Design the middle of three concentric winding sections, between the 80% and 60% taps of a starting autotransformer. The core gives 2.55 V a turn, and this section must add 43 V.

Worst start: 495 A for 50 s from 40 °C; limit 130 °C.

Datum: coil axis, top of the copper, y to the rear.
- The inner section measures 85.2 x 146.2 mm outside, with a 6 mm duct stick at front and rear. The outer section follows; leave it all but 5 mm a side.
- Margin blocks 150 mm apart hold the copper's ends. Springs press the coil with 1,340 N.
- Both ends leave at the top rear, at x = 35 and -35. They cross a board at z = 14 and rise into copper tubes of 12 mm bore, mouths at y = 139, z = 32. Each tube also takes a neighbouring section's end: 60 mm² at x = 35, 22 mm² at x = -35.

1,800 a year.

43 V at 2.55 V a turn asks for 17 turns. A whole number suits two ends that both leave at the rear.

In 50 s hardly any heat escapes, so the copper has to store it. Two covered strips of 7.5 x 2.24 mm in parallel give 33.6 mm², or 14.7 A/mm². The rise is 14.7² × 0.021 / 3.45 × 50 = 66 K, which ends at about 106 °C.

The strips lie side by side, so a layer is only one strip thick. Two layers with enamel and aramid paper build 4.8 mm, within the 5 mm allowed. An even number of layers also brings both ends out at the top.

The section lies tight on the inner one at the sides and bows over the sticks at front and rear, which leaves 6 mm ducts for cooling air.

The leads are the strips' own ends, so there is no joint before the terminal. Each is twisted by 60° with its neighbour for a cold crimp. At x = 35 the two make 94 mm², 83% of the tube's bore. Piled flat, those strips stand 12.5 mm high and would not enter it, so the ends are stripped and pressed round first. At x = -35 the two make only 56 mm², or 50%, which is too loose for a crimp, so offcuts of the strip fill up that tube.

The model, in build123d:

```python
"""Tap winding. The origin is on the coil's axis at the bottom of the copper, 150 below the brief's datum."""

from math import radians, tan
from build123d import *

FRONT, REAR = SIDES = (-1, 1)
STACK = 110
LIMB = 65  # width of limbs and lower yoke, for 1.67 T
CORE_Z = 4
WINDOW_Z = CORE_Z + LIMB
TIE_T = 1
TIE_Y = STACK / 2 + TIE_T
END_BOARD_T = 2
COIL_Z, COIL_H = WINDOW_Z + END_BOARD_T, 162
MARGIN = 6  # former and wrap stand free at each end of the winding, for 7.5 of creepage
WINDING_Z, WINDING_H = COIL_Z + MARGIN, COIL_H - 2 * MARGIN
WINDING_TOP = WINDING_Z + WINDING_H
WEDGE_T = 1.5
BORE_W, BORE_L, BORE_R, FORMER_T = LIMB + 1, 2 * (TIE_Y + WEDGE_T), 2, 1
FORMER_X, FORMER_Y, FORMER_R = BORE_W / 2 + FORMER_T, BORE_L / 2 + FORMER_T, BORE_R + FORMER_T
DUCT = 6
BUILDS = (8.6, 4.8, 9.1)  # 2, 2 and 4 layers with enamel and aramid paper, so that all ends are at the top
BUILD = sum(BUILDS)
WINDING_X, WINDING_Y = FORMER_X + BUILD, 100
BOW_R, CORNER_R = 120, 40  # the outer layers belly out at the front and the rear
FRONT_X, REAR_X, STEM_Y = 31, 35, 67
LEADS = {"Line": (FRONT, [(FRONT_X, STEM_Y)]), "High tap": (REAR, [(REAR_X, 71.5)]),
         "Low tap": (REAR, [(-REAR_X, 80.5)]), "Star": (FRONT, [(-49, STEM_Y), (-FRONT_X, STEM_Y)])}  # each rises over its own section
KNEE_Y, LEAN = {FRONT: 103, REAR: 139}, {FRONT: 15, REAR: 0}  # bolts M8 x 25 stay clear of the clamps
BEND_R, HOOK_R = 9, 11
TAP_TWIST = 60  # the two stripped ends of a tap are twisted together for the crimp
TUBE_D, TUBE_WALL = {FRONT: 13, REAR: 15}, 1.5
TERMINAL_L, PALM_L, FLARE = {FRONT: 43, REAR: 58}, {FRONT: 17, REAR: 24}, 1.2
NECK_T = 1
LEAD_R = {s: TUBE_D[s] / 2 - TUBE_WALL for s in SIDES}
NECK_R = {s: LEAD_R[s] + NECK_T for s in SIDES}
BOARD_TOP = 241
KNEE_Z = {s: BOARD_TOP + NECK_R[s] for s in SIDES}


def beside(side, x, y, z):
    """A place at the front or the rear, with the piece's +y pointing away from the core."""
    return Location((x, side * y, z), (0, 0, 90 - 90 * side))


def terminal_seat(end):
    """The mouth of a terminal at the end of its lead's hook, with +z along it, about the coil's axis."""
    side, corners = LEADS[end]
    knee = Location((corners[-1][0], KNEE_Y[side], KNEE_Z[side]), (-LEAN[side], 0, 0))
    return beside(side, 0, 0, 0) * knee * Pos(Z=HOOK_R * tan(radians(90 - LEAN[side]) / 2))


def barrel_length(side):
    return TERMINAL_L[side] - PALM_L[side] - FLARE * TUBE_D[side]


def coil_plan(build=0, ducts=0):
    """The outline over so much winding: tight at the sides, and rounder at the ends with each duct."""
    rise = build + ducts * DUCT
    return RectangleRounded(2 * (FORMER_X + build), 2 * (FORMER_Y + rise), FORMER_R + rise, mode=Mode.PRIVATE)


def bowed_plan(cover=0):
    with BuildSketch() as plan:
        Rectangle(2 * (WINDING_X + cover), 2 * BOW_R)
        for side in SIDES:
            with Locations((0, side * (BOW_R - WINDING_Y))):
                Circle(BOW_R + cover, mode=Mode.INTERSECT)
        fillet(plan.vertices(), CORNER_R + cover)
    return plan.sketch


def ring(outer, inner, h):
    with BuildPart() as piece:
        with BuildSketch():
            add(outer)
            add(inner, mode=Mode.SUBTRACT)
        extrude(amount=h)
    return piece.part


def lead(end, cover=0, half=0):
    """A section's strands fold up out of the top turn, cross the board and hook up into the terminal."""
    side, corners = LEADS[end]
    turn, r, mouth = beside(side, 0, 0, 0), LEAD_R[side] + cover, Plane(terminal_seat(end)).offset(1)
    places = [turn * Pos(*corners[0], WINDING_TOP), *[turn * Pos(x, y, KNEE_Z[side]) for x, y in corners],
              turn * Pos(corners[-1][0], KNEE_Y[side], KNEE_Z[side]), mouth.location]
    with BuildPart() as bundle:
        with BuildLine() as way:
            FilletPolyline(*[place.position for place in places], radius=[BEND_R] * len(corners) + [HOOK_R])
        with BuildSketch(places[0]):
            Circle(r)
            if half:  # a tap is two ends side by side: -1 the inner section's, 1 the outer's
                with Locations((0, -half * r)):
                    Rectangle(3 * r, 2 * r, mode=Mode.SUBTRACT)
        sweep(path=way.wire())
        tip, stripped = bundle.faces().filter_by(mouth).sort_by(Axis.Z)[-1], barrel_length(side) - 1
        if half:
            add(Solid.extrude_linear_with_rotation(tip, mouth.origin, mouth.z_dir * stripped, TAP_TWIST))
        else:
            extrude(tip, stripped)
    return bundle.part


k = 1
start = "High tap"
finish = "Low tap"

outer = bowed_plan() if finish == "Star" else coil_plan(sum(BUILDS[:k + 1]), k + 1)
layers = ring(outer, coil_plan(sum(BUILDS[:k]), k + 1), WINDING_H)
ends = [lead(end, half=half if "tap" in end else 0) for end, half in ((start, 1), (finish, -1))]
with BuildPart() as section:
    add(layers)
    with Locations((0, 0, -WINDING_Z)):
        add(ends)

result = section.part
```
